- Job: the long member of a drone's landing leg, between the hinge fitting above and the skid fitting below. The aircraft lifts it on every flight, so mass counts.
- Heights are along the leg, from the skid's axis.
- Lower fitting: a round socket, bore 25.15 mm, from 16 mm (its floor) to 50 mm, with a 3.2 mm cross hole at 23 mm. It is slit, and a screw clamps it on the tube.
- Upper fitting: a round socket, bore 25.15 mm, from 466 mm to its floor at 490 mm, with a 4.2 mm cross hole at 477 mm. The tube is glued into it.
- Both cross holes run fore and aft.
- Load: 201 N straight up at the skid in a hard landing. The leg leans outward by 20.5°.
- Outdoors, on grass and gravel.
- Yearly need: 50.

Floor to floor the sockets leave 490 − 16 = 474 mm, and their bores ask for a 25 mm outside. What remains open is the wall and the metal.

The worst section is at the upper socket's mouth. There the landing bends the strut with 201 N × 466 mm × sin 20.5° = 33 N m. A tube with a 0.8 mm wall has a section modulus of 357 mm³, so it sees about 90 MPa. In 7075, which yields near 500 MPa, that leaves a reserve for a leg that lands first or catches on something. The tube weighs 81 g.

Drawn tube needs only sawing and two cross holes, 7 and 461 mm from its lower end. They are drilled in a jig so that they line up with both fittings. Running fore and aft, they pierce the wall where the sideways bending is nil. The tube is painted against weather, but for the lower 34 mm and the upper 24 mm, which go into the sockets. Drawn tube may measure 25.1 mm, and a coat of 0.05 mm would bring it to 25.2 mm, too much for the bores. These ends are masked and keep only the thin conversion coat that goes under the paint.

The part in build123d (millimetres):

```python
"""Strut. z = 0 is its lower end, 16 mm above the skid's axis.

LEG_L is the height of the leg's hinge axis above the skid's; STRUT_TOP and KNUCKLE_PIN count from the hinge axis.
"""

from build123d import *

BACK = (0, 1, 0)
STANDING = (Align.CENTER, Align.CENTER, Align.MIN)
LEG_L = 509
KNUCKLE_PIN = -32
STRUT_D, STRUT_WALL, STRUT_TOP, STRUT_FOOT = 25, 0.8, 19, 16
TEE_PIN = 23


def facing(points, way):
    return [Location(Plane(p, z_dir=way)) for p in points]


def drill(points, way, d, depth):
    with Locations(*facing(points, way)):
        Cylinder(d / 2, depth, align=STANDING, mode=Mode.SUBTRACT)


def tube(d, bore, length):
    with BuildPart() as piece:
        with BuildSketch():
            Circle(d / 2)
            Circle(bore / 2, mode=Mode.SUBTRACT)
        extrude(amount=length)
    return piece.part


STRUT_L = LEG_L - STRUT_TOP - STRUT_FOOT
STRUT_PINS = [(TEE_PIN - STRUT_FOOT, 3.2), (STRUT_L + STRUT_TOP + KNUCKLE_PIN, 4.2)]  # height, diameter

with BuildPart() as strut:
    add(tube(STRUT_D, STRUT_D - 2 * STRUT_WALL, STRUT_L))
    for z, d in STRUT_PINS:
        drill([(0, -STRUT_D, z)], BACK, d, 2 * STRUT_D)

result = strut.part
```
